On one side of a small rover, each wheel leg hangs from a short tubular arm beside the body. This piece holds the arm and leads its motor cable indoors. The datum is a point on the wall's outside.

- The arm is 17.92 mm across. Its axis runs along the wall, 23 mm out. It leaves to one side, where a 22.5 mm collar begins 16.5 mm from the datum. Its other end lies 12 mm behind the datum.
- The arm has an 8 mm cable hole facing the datum and a 3 mm hole 8.5 mm behind it.
- The wall is 1.15 mm of sheet and glue over a 3 mm spar. The spar has a 12 mm hole at the datum, four M3 clearance holes on a 30 mm circle at 45 degrees to the arm, and a 3.1 mm hole 8.5 mm behind the datum.
- The sheet's openings reach 35 mm across and must be covered. The wall is flat to 20 mm above the datum, then bends inward.
- Worst load: 80 N upward, 68 mm along the arm and 81 mm out.
- Dusty; six a year.

The foot must cover 35 mm, so I turn a dome 43 mm across and 38 high from 7075 and mill the arm's seat into its side. At the top the foot overhangs the wall's flat by 1.5 mm, but the openings stay covered. The seat is blind, so dust has no way in behind the arm, and long enough to bond 28 mm of tube.

A 12 mm spigot passes through the sheet into the spar, which therefore locates the mount. An 8 mm bore through it takes the cable.

The load tips the foot with 80 × 81 = 6.5 N m. Prying about the top of the wall's flat, 20 mm above the datum, the worst of four M3 screws sees about 97 N. It also twists the mount with 80 × 68 = 5.4 N m. One 3 mm dowel at 8.5 mm can take that alone, with 640 N, or about 90 MPa in shear. The same dowel runs on into the arm and clocks it.

Three pockets in the foot, 10 mm deep, and two in the side remove weight. Ribs 6 mm wide stay round the screws.

CAD program (build123d, mm):

```python
"""Mount. The dome on the right wall. Z points outward, and the arm leaves along +Y. One dowel clocks the arm in it, and it on the spar."""

import math
from build123d import *

FIT = 0.04  # off a pilot or slip-fit shaft
BOND_LINE = 0.15  # epoxy between the frame and the folded shell, on each side
PIN_PRESS = 0.02  # the undersize reamer for a pressed dowel
LEAD = 0.4  # lead-in chamfer
PITCH = {2: 0.4, 2.5: 0.45, 3: 0.5, 4: 0.7, 6: 1.0}
DOWEL = 3
ARM_X = 164
SIDE_X = 141
SKIN = 1  # sheet, and its bend radius
SPAR_T = 3
WALL = SKIN + BOND_LINE  # from the shell's outside to the frame
TUBE_D = 18
MOUNT_D, MOUNT_L, MOUNT_ROUND, MOUNT_FOOT, MOUNT_GROOVE = 43, 38, 14, 5, (39, 2)
MOUNT_SPIGOT, MOUNT_WAY, MOUNT_CIRCLE, MOUNT_DOWEL_AT = 12, 8, 30, 8.5
MOUNT_FACE, MOUNT_DEPTH, COLLAR_D = 16.5, 13, 22.5
MOUNT_POCKET, MOUNT_POCKET_AT, MOUNT_POCKET_FLOOR = (6, 7), (15.5, 19), 4
MOUNT_HOLLOW, MOUNT_HOLLOW_DEPTH, MOUNT_RIB, MOUNT_CORNER = (16, 36), 10, 6, 2.2  # pockets in the foot, between the screws
ARM_OUT = ARM_X - SIDE_X
HANGING = (Align.CENTER, Align.CENTER, Align.MAX)


def polar(r, angle):
    return r * math.cos(math.radians(angle)), r * math.sin(math.radians(angle))


def circle_of(d, count, start=0):
    return [polar(d / 2, start + 360 * k / count) for k in range(count)]


def radial(angle, r, z):
    """A place on a round face about Z, looking outward."""
    return Plane((*polar(r, angle), z), x_dir=(0, 0, 1), z_dir=(*polar(1, angle), 0)).location


def underside(z):
    """The plane at z, looking down."""
    return Plane((0, 0, z), x_dir=(1, 0, 0), z_dir=(0, 0, -1))


def section(*corners):
    """Half section of a turned piece. A corner is (diameter, z), (diameter, z, chamfer) or (diameter, z, 0, radius)."""
    with BuildSketch(Plane.XZ) as sketch:
        Polygon(*[(d / 2, z) for d, z, *_ in corners], align=None)
        for d, z, *edge in corners:
            corner = sketch.vertices().sort_by_distance((d / 2, z))[0]
            if len(edge) == 1:
                chamfer(corner, edge[0])
            elif edge:
                fillet(corner, edge[1])
    return sketch.sketch


def cutter_rounded(sketch, r):
    """Each face of the sketch with the corners that a cutter of radius r leaves in it."""
    return [Face(face.outer_wire().offset_2d(-r).offset_2d(r)) for face in sketch.faces()]


def hole(d, depth):
    Cylinder(d / 2, depth, align=HANGING, mode=Mode.SUBTRACT)


def tapped(d, depth):
    """A blind thread, with its tap drill three pitches deeper."""
    hole(d, depth)
    hole(d - PITCH[d], depth + 3 * PITCH[d])


def lead_in(d):
    Cone(d / 2, d / 2 + LEAD, LEAD, align=HANGING, mode=Mode.SUBTRACT)


MOUNT_SCREWS = circle_of(MOUNT_CIRCLE, 4, 45)


def mount_section():
    neck, wide = MOUNT_GROOVE
    spigot = -WALL - SPAR_T
    return section(
        (MOUNT_SPIGOT - FIT, spigot, LEAD), (MOUNT_SPIGOT - FIT, 0), (MOUNT_D, 0, 0.3), (MOUNT_D, MOUNT_FOOT), (neck, MOUNT_FOOT), (neck, MOUNT_FOOT + wide), (MOUNT_D, MOUNT_FOOT + wide),
        (MOUNT_D, MOUNT_L, 0, MOUNT_ROUND), (0, MOUNT_L), (0, ARM_OUT), (MOUNT_WAY, ARM_OUT), (MOUNT_WAY, spigot, LEAD))


def mount_hollows():
    """Three pockets between the ribs that take the screws; the dowel stands in the fourth quarter."""
    with BuildSketch() as ring:
        Circle(MOUNT_HOLLOW[1] / 2)
        Circle(MOUNT_HOLLOW[0] / 2, mode=Mode.SUBTRACT)
        for angle in (45, -45):
            Rectangle(MOUNT_D, MOUNT_RIB, rotation=angle, mode=Mode.SUBTRACT)
    return cutter_rounded(Sketch(ring.faces().sort_by(Axis.Y)[1:]), MOUNT_CORNER)


with BuildPart() as mount:
    revolve(mount_section())
    extrude(mount_hollows(), MOUNT_HOLLOW_DEPTH, dir=(0, 0, 1), mode=Mode.SUBTRACT)
    with Locations(radial(90, MOUNT_D, ARM_OUT)):
        hole(COLLAR_D + 0.5, MOUNT_D - MOUNT_FACE)
        hole(TUBE_D, MOUNT_D + MOUNT_DEPTH)
    with Locations(radial(90, MOUNT_FACE, ARM_OUT)):
        lead_in(TUBE_D)
    with BuildSketch(Plane.XZ.offset(-MOUNT_POCKET_FLOOR)):
        with Locations(*[(s * MOUNT_POCKET_AT[0], MOUNT_POCKET_AT[1]) for s in (-1, 1)]):
            RectangleRounded(*MOUNT_POCKET, 2.1)
    extrude(amount=-MOUNT_D, mode=Mode.SUBTRACT)
    with Locations(underside(0)):
        with Locations(*MOUNT_SCREWS):
            tapped(3, 7)
        with Locations((0, MOUNT_DOWEL_AT)):
            hole(DOWEL - PIN_PRESS, ARM_OUT)

result = mount.part
```
